- Ties the end of a steel cross beam, which carries a delivery robot's front casters, to the chassis side.
- Datum: floor under the drive axle; y forward, z up, in mm.
- Beam: a channel of 4 mm S355, lips down, y 552 to 662, top at z 246, lips down to z 206 at its ends.
- Chassis side: flat 4 mm aluminium, from z 198 to 323, reaching forward to y 662. It can be drilled to suit.
- Gap between beam end and chassis side: 3.
- A sheet wall behind leans forward 24 degrees: y 494 at z 189, y 545 at z 304.
- Worst case: a kerb blow puts 2.5 kN and 250 N m of twist about the x axis into each end.
- Road spray and salt.
- Two per robot, 60 a year.

The twist has to leave a narrow steel channel and spread into thin aluminium, so I use a plate much larger than the beam's end. It is laser-cut from 3 mm S355, which fills the gap and welds to the beam without a change of steel. Beam and plates are painted all over after welding, because road salt rusts bare steel and eats the aluminium that it touches.

The plate runs from z 189 to 304. It stands 6 mm past the beam's front and 17 below its lips, which leaves room for a fillet weld all round. The rear edge slopes with the wall and keeps about 6 mm ahead of it.

Four 11 mm holes take M10 bolts, two low and two above the beam. They lie 46 to 76 mm from their common centre, so 250 N m puts 250,000 × 76 / 15,043 = 1.3 kN on the farthest, before its share of the direct load. Corners are rounded at 6 mm, and the top edge has a notch 40 mm wide.

The model, in FreeCAD:

```python
"""Beam end, seen from the side: x is the brief's y (forward), y is its z (up), and z runs through the plate's thickness."""

import FreeCAD as App
import Part
from FreeCAD import Vector

CLEAR = {3: 3.4, 4: 4.5, 5: 5.5, 6: 6.6, 10: 11}  # clearance holes, ISO 273
SHEET = 3
BEAM_END, BEAM_END_NOTCH = [(500, 189), (668, 189), (668, 304), (551, 304)], (607, 258, 40)  # corners; middle, floor and width of the notch
BEAM_BOLTS = [(528, 212), (638, 212), (568, 286), (645, 286)]


def make_beam_end():
    # A fillet weld joins it to the caster beam all round; four M10 bolts spread a kerb's blow over the chassis side
    y, z, width = BEAM_END_NOTCH
    outline = Part.makePolygon([Vector(*p) for p in BEAM_END + BEAM_END[:1]])
    plate = Part.Face(outline).extrude(Vector(0, 0, SHEET))
    plate = plate.makeFillet(6, [e for e in plate.Edges if e.BoundBox.ZLength > SHEET / 2])

    top_left = Vector(y - width / 2, z + 2 * width)
    low_left = Vector(y - width / 2, z + width / 2)
    low_right = Vector(y + width / 2, z + width / 2)
    top_right = Vector(y + width / 2, z + 2 * width)
    notch = Part.Wire([
        Part.LineSegment(top_left, low_left).toShape(),
        Part.Arc(low_left, Vector(y, z), low_right).toShape(),
        Part.LineSegment(low_right, top_right).toShape(),
        Part.LineSegment(top_right, top_left).toShape(),
    ])
    plate = plate.cut(Part.Face(notch).extrude(Vector(0, 0, SHEET)))

    for bolt in BEAM_BOLTS:
        plate = plate.cut(Part.makeCylinder(CLEAR[10] / 2, SHEET, Vector(*bolt)))
    return plate


result = make_beam_end()
Part.show(result)
```
